- Fixed carrier for three swinging weights in a belt clutch; it also drives the sliding pulley half. 20,000 a year.
- Heights from its seat on a steel washer, positive away from the engine.
- Post: 24.96 mm spigot 4.5 mm long, then M24 x 1.5 from height 7.5 to 21.
- Weights at 0°, 120° and 240°, on 8 mm tangential pins at radius 47, height -14. Each is 42.1 mm wide with its washers. Pull per pin: 1.7 kN outward, 3.1 kN on the closing stop. Each pin is 59 mm long; two M3 set screws hold it, in grooves 3.4 mm wide that run round it 25 mm either side of its middle.
- Closing stop: the weights' heels land on an edge at radius 38, just above height 0.
- Guide channels at 60°, 180° and 300°: 6.25 mm wide, radii 49 to 58.6, tops at height -6.5 open and -28.5 closed. Together they take 25 N m.
- Closed cover, inside: radius 75 at height -19, narrowing to 45 at 13; over the hub it rises to 24.
- 3,600 rpm, up to 120 °C.

Three forks and three guide arms at 60° steps make a shape to cast, not to cut. I choose pressure die-cast A380, with seat, spigot bore, thread and guide faces machined in one set-up so that they run true to each other.

Each leg serves three duties: a guide arm in its middle and, either side, a cheek of the two neighbouring forks. The cheeks are 8 mm thick at the deck and 42 mm apart, and draft opens the gap for the weight. At the pin 7.3 mm is left, of which the pin's groove takes 3.4, so 3.1 kN bears at 1,550 / (8 × 3.9) = 50 MPa, about a third of A380's yield strength of some 160 MPa. The eye reaches about 12 mm past the pin's centre, because the pull is outward.

The guide arms hang 42 mm down, which keeps 13.5 mm in the channels when closed. They are cast 8.2 mm wide and milled to 6. The 5 mm deck is a hexagon, whose flats give the heels a straight edge to land on. R2.5 blends the leg roots, where the bending is worst.

The part in FreeCAD (millimetres):

```python
"""Spider."""

import math
import FreeCAD as App
import Part
from FreeCAD import Vector

DRAFT, TOWER_DRAFT = 1.5, 1  # of the casting; of its guide pads
SHOULDER_AT = 126
WASHER_T = 3.04
SPIDER_AT = SHOULDER_AT + WASHER_T
SPIGOT_D = 25
SPIGOT_L = 5
SPIDER_THREAD = 24
ROOT_FILLET = 0.8
TOWER_TURN = 60
PAD_IN = 47
PAD_OUT = 58
PAD_W = 6
PAD_CAST = 8.2
PAD_DROP = 42
PIVOT = Vector(47, 115, 0)
PIN_D = 8
SET_SCREW_D = 3
SET_SCREW_WALL = 9
SPIDER_PIN_L = 59
SPIDER_H, SPIDER_HUB_R, DECK_R, DECK_T = 22, 17, 38, 5
ARM_W, ARM_H, ARM_IN, ARM_OUT, NECK_W = 5.8, 10.5, 31.5, 44, 7  # the arms keep 2 mm under the closed cover
LEG_FILLET, CROTCH_R, NECK_FILLET, NECK_BLEND = 2.5, 8, 3, 8  # each leg is blended into deck and hub
FORK_GAP, FORK_W, EYE_R, CROTCH_DROP = 42, 58, 12.5, 12  # the eyes reach 1.5 d past the pin, which the weight pulls outward
NODE_R, NODE_D = 31, 4  # a hole, cored from below, lightens the place where the ribs meet
PIVOT_Z = PIVOT.y - SPIDER_AT
FLAT_IN, FLAT_Z = 49.5, PIVOT_Z + SET_SCREW_WALL  # the flat that the set screws enter
SPIDER_GRIP = (FORK_GAP + FORK_W) / 4
UP = Vector(0, 0, 1)


def tan(degrees):
    return math.tan(math.radians(degrees))


def outline(corners, inset=0, z=0):
    """A wire from corners (x, y, radius); a corner without a radius stays sharp.

    The inset moves the sides of a counterclockwise outline inward.
    """
    bends = []
    for before, corner, after in zip(corners[-1:] + corners[:-1], corners, corners[1:] + corners[:1]):
        point = Vector(corner[0], corner[1], z)
        a = (point - Vector(before[0], before[1], z)).normalize()
        b = (Vector(after[0], after[1], z) - point).normalize()
        point = point + UP.cross(a + b) * (inset / (1 + a.dot(b)))
        if len(corner) == 2:
            bends.append([point])
            continue
        radius = corner[2] - inset if a.cross(b).z > 0 else corner[2] + inset
        half = a.getAngle(b) / 2
        reach = radius * math.tan(half)
        middle = point + (b - a).normalize() * (radius / math.cos(half) - radius)
        bends.append([point - a * reach, middle, point + b * reach])

    edges = []
    for bend, following in zip(bends, bends[1:] + bends[:1]):
        if len(bend) == 3:
            edges.append(Part.Arc(*bend).toShape())
        edges.append(Part.LineSegment(bend[-1], following[0]).toShape())
    return Part.Wire(edges)


def drafted(corners, height, draft=DRAFT):
    """A solid from z = 0 up or down to the height, which narrows by the draft."""
    return Part.makeLoft([outline(corners), outline(corners, abs(height) * tan(draft), height)], True, True)


def turned(corners):
    """A solid of revolution about z from corners (r, z, radius)."""
    face = Part.Face(outline(corners)).rotated(Vector(), Vector(1, 0, 0), 90)
    return face.revolve(Vector(), UP, 360)


def three(shape, start=0):
    """Three copies of a shape around z, the first turned by the start angle."""
    return Part.makeCompound([shape.rotated(Vector(), UP, start + turn) for turn in (0, 120, 240)])


def on_fork(x, y):
    """A point of a fork, seen from the leg beside it."""
    cosine, sine = math.cos(math.radians(TOWER_TURN)), math.sin(math.radians(TOWER_TURN))
    return x * cosine + y * sine, y * cosine - x * sine


def mirrored(corners):
    return corners + [(x, -y, *r) for x, y, *r in reversed(corners)]


def spider_body():
    """The spider as cast, without its machined holes: a deck on a hub, and three legs, each a guide arm between two cheeks of the forks."""
    tip, eye_z, sine = PIVOT.x + EYE_R, PIVOT_Z - EYE_R, math.sin(math.radians(TOWER_TURN))
    half = [(*on_fork(tip, FORK_GAP / 2), 1.5), (*on_fork(tip, FORK_W / 2), 1.5), ((FORK_W + ARM_W / 2) / 2 / sine, -ARM_W / 2, LEG_FILLET + 0.5), (PAD_IN + 2, -ARM_W / 2)]
    half_neck = [(SPIDER_HUB_R - 2, -NECK_W / 2), ((FORK_GAP + NECK_W / 2) / 2 / sine, -NECK_W / 2, NECK_FILLET)]
    leg, rib = [(FORK_GAP / 2 / sine, 0, CROTCH_R), *mirrored(half)], mirrored(half_neck + half)
    belly = turned([(0, DECK_T), (0, -CROTCH_DROP), (ARM_IN - 4, -CROTCH_DROP, 5), (FLAT_IN, eye_z, 5), (2 * tip, eye_z), (2 * tip, DECK_T)])
    crown = turned([(0, -PAD_DROP), (PAD_OUT + 8, -PAD_DROP), (PAD_OUT + 8, FLAT_Z - 8), (PAD_OUT, FLAT_Z), (FLAT_IN, FLAT_Z, 1.5), (ARM_OUT, ARM_H, 3),
                    (ARM_IN, ARM_H, NECK_BLEND), (ARM_IN + ARM_H - SPIDER_H, SPIDER_H), (0, SPIDER_H)])
    legs = three(drafted(leg, eye_z - 1), TOWER_TURN)

    # the legs are blended into the deck's underside
    roots = legs.fuse(Part.makeCylinder(2 * tip, 1)).removeSplitter()
    roots = roots.makeFillet(LEG_FILLET, [e for e in roots.Edges if abs(e.CenterOfMass.z) < 0.01 and e.Length < tip])
    roots = roots.common(turned([(0, -PAD_DROP), (DECK_R - 1, -PAD_DROP), (DECK_R - 1, -LEG_FILLET - 1), (DECK_R - 0.5, 1), (0, 1)]))
    legs = legs.fuse(roots).removeSplitter().common(belly)

    ribs = three(drafted(rib, SPIDER_H), TOWER_TURN)
    hub = Part.makeCone(SPIDER_HUB_R + SPIDER_H * tan(DRAFT), SPIDER_HUB_R, SPIDER_H)
    hub = hub.rotated(Vector(), UP, TOWER_TURN)  # its seam lies inside a neck
    deck_corner = DECK_R / math.cos(math.radians(30))
    deck = drafted([(deck_corner * math.cos(math.radians(a)), deck_corner * math.sin(math.radians(a))) for a in range(30, 390, 60)], DECK_T)
    node_h = DECK_T - eye_z
    node = Part.makeCone(NODE_D / 2 + node_h * tan(2 * DRAFT), NODE_D / 2, node_h, Vector(NODE_R, 0, eye_z))
    pad = drafted(
        [(PAD_IN, -PAD_CAST / 2, 1.5), (PAD_OUT, -PAD_CAST / 2, 1.5), (PAD_OUT, PAD_CAST / 2, 1.5), (PAD_IN, PAD_CAST / 2, 1.5)],
        -PAD_DROP,
        TOWER_DRAFT,
    )

    def neck_root(e):
        """The upright corners between hub and necks."""
        c = e.CenterOfMass
        return 1 < c.z < SPIDER_H - 1 and math.hypot(c.x, c.y) < SPIDER_HUB_R + 2

    top = ribs.fuse(hub).removeSplitter()
    top = top.makeFillet(NECK_FILLET, [e for e in top.Edges if neck_root(e)])
    top = top.fuse(deck).removeSplitter()
    top = top.makeFillet(ROOT_FILLET, [e for e in top.Edges if abs(e.CenterOfMass.z - DECK_T) < 0.01 and e.CenterOfMass.Length < DECK_R - 3])

    cast = top.fuse(legs).removeSplitter()
    cast = cast.cut(three(node, TOWER_TURN)).fuse(three(pad, TOWER_TURN))
    return cast.common(crown).removeSplitter()


body = spider_body()
flanks = Part.makeCompound([  # milled flanks of the pads
    Part.makeBox(2 * (PAD_OUT - PAD_IN + 1), PAD_W, PAD_DROP, Vector(PAD_IN - 1, y - PAD_W / 2, -PAD_DROP))
    for y in (PAD_W, -PAD_W)
])
pin = Part.makeCylinder(PIN_D / 2, SPIDER_PIN_L, Vector(PIVOT.x, -SPIDER_PIN_L / 2, PIVOT_Z), Vector(0, 1, 0))
set_screws = Part.makeCompound([
    Part.makeCylinder(SET_SCREW_D / 2, SET_SCREW_WALL, Vector(PIVOT.x, y, PIVOT_Z))
    for y in (SPIDER_GRIP, -SPIDER_GRIP)
])
spider = (
    body.cut(Part.makeCylinder(SPIDER_THREAD / 2, SPIDER_H))
    .cut(Part.makeCylinder(SPIGOT_D / 2, SPIGOT_L))
    .cut(three(flanks, TOWER_TURN))
    .cut(three(pin))
    .cut(three(set_screws))
)

result = spider
Part.show(result)
```
